Each finger of a robot hand is closed by a small gear motor that turns this screw, which drives a bronze nut with an M4 × 0.7 thread. From the motor's front face, the motor's 3 mm shaft with a flat at 2.5 mm ends at 9 mm, a thrust bearing of 3 mm bore fills the space from 2.5 to 6 mm, and the bracket's two cheeks, 6.6 mm apart, begin at 12.8 mm. The 7 mm long nut works between 14.4 and 32.5 mm and pushes toward the motor with up to 120 N when gripping, or lightly away from it when opening; the motor's own bearings may take none of this, and 300 screws are made a year.

To spare the motor, the screw only slides on its shaft. A D-shaped socket 3.5 mm deep takes torque over 3 mm of shaft and has 0.5 mm left at the bottom, so it can't push. The grip goes from the screw's end face into the thrust bearing.

For the opposite direction, a groove at 12 mm holds an E-clip of 9 mm diameter, which bears on the cheeks. The 6 mm head passes between them, and leaves 1.5 mm of wall round the socket.

The M4 thread runs to 31.5 mm, so about 6 mm of the nut stays engaged at either end of its travel. A 3.1 mm relief behind the head lets the thread finish cleanly, and a 3 mm nose leads the screw into the nut.

It is turned from stainless 303, which cuts well and runs well against bronze. Only the socket is milled.

CAD program (CadQuery, mm):

```python
"""Lead screw."""

import cadquery as cq

LEAD_IN = 0.3
NOSE_LEAD_IN = 0.2

PIN_PLAY = 0.05
SCREW_M = 4
WALL_X = (-30.8, -28.3)
CHEEK_X = -18
MOTOR_SHAFT = 3
MOTOR_SHAFT_FLAT = 2.5
MOTOR_SHAFT_LEN = 9
THRUST = (8, 3.5)
CLIP_GROOVE = 4
CLIP_T = 0.7
CLIP_PLAY = 0.05
SCREW_HEAD, SCREW_COLLAR, SCREW_RELIEF, SCREW_NOSE, SCREW_END = 6, 1.2, (3.1, 1.5), (3, 31.5), 34  # stations along it are measured from the motor's front
WALL_T = WALL_X[1] - WALL_X[0]
SCREW_START, CLIP_AT = WALL_T + THRUST[1], CHEEK_X - WALL_X[0] - CLIP_T - 2 * CLIP_PLAY
SCREW_NECK = CLIP_AT + CLIP_T + CLIP_PLAY + SCREW_COLLAR
SCREW_SOCKET = MOTOR_SHAFT_LEN - SCREW_START + 0.5


def shaft_section(play=0.0):
    flat = MOTOR_SHAFT_FLAT - (MOTOR_SHAFT - play) / 2
    return (
        cq.Sketch()
        .circle((MOTOR_SHAFT + play) / 2)
        .push([(flat + MOTOR_SHAFT / 2, 0)])
        .rect(MOTOR_SHAFT, MOTOR_SHAFT, mode="s")
    )


def lead_screw_blank():
    """Head, thread and the nose that leads it into the nut, before the two grooves."""
    head = (
        cq.Workplane("XY", origin=(0, 0, SCREW_START))
        .circle(SCREW_HEAD / 2)
        .extrude(SCREW_NECK - SCREW_START)
        .edges("%CIRCLE")
        .chamfer(LEAD_IN)
    )
    thread = (
        cq.Workplane("XY", origin=(0, 0, SCREW_NECK))
        .circle(SCREW_M / 2)
        .extrude(SCREW_NOSE[1] - SCREW_NECK)
        .faces(">Z")
        .chamfer(NOSE_LEAD_IN)
    )
    nose = (
        cq.Workplane("XY", origin=(0, 0, SCREW_NOSE[1]))
        .circle(SCREW_NOSE[0] / 2)
        .extrude(SCREW_END - SCREW_NOSE[1])
        .faces(">Z")
        .chamfer(LEAD_IN)
    )
    return head.union(thread).union(nose)


SCREW_GROOVES = [(CLIP_GROOVE, CLIP_AT, CLIP_T + CLIP_PLAY), (SCREW_RELIEF[0], SCREW_NECK, SCREW_RELIEF[1])]  # diameter, start, width

screw = lead_screw_blank()
for d, start, width in SCREW_GROOVES:
    groove = cq.Workplane("XY", origin=(0, 0, start)).circle(SCREW_HEAD).circle(d / 2).extrude(width)
    screw = screw.cut(groove)

socket = (
    cq.Workplane("XY", origin=(0, 0, SCREW_START))
    .placeSketch(shaft_section(PIN_PLAY))
    .extrude(SCREW_SOCKET)
)

result = screw.cut(socket)
```
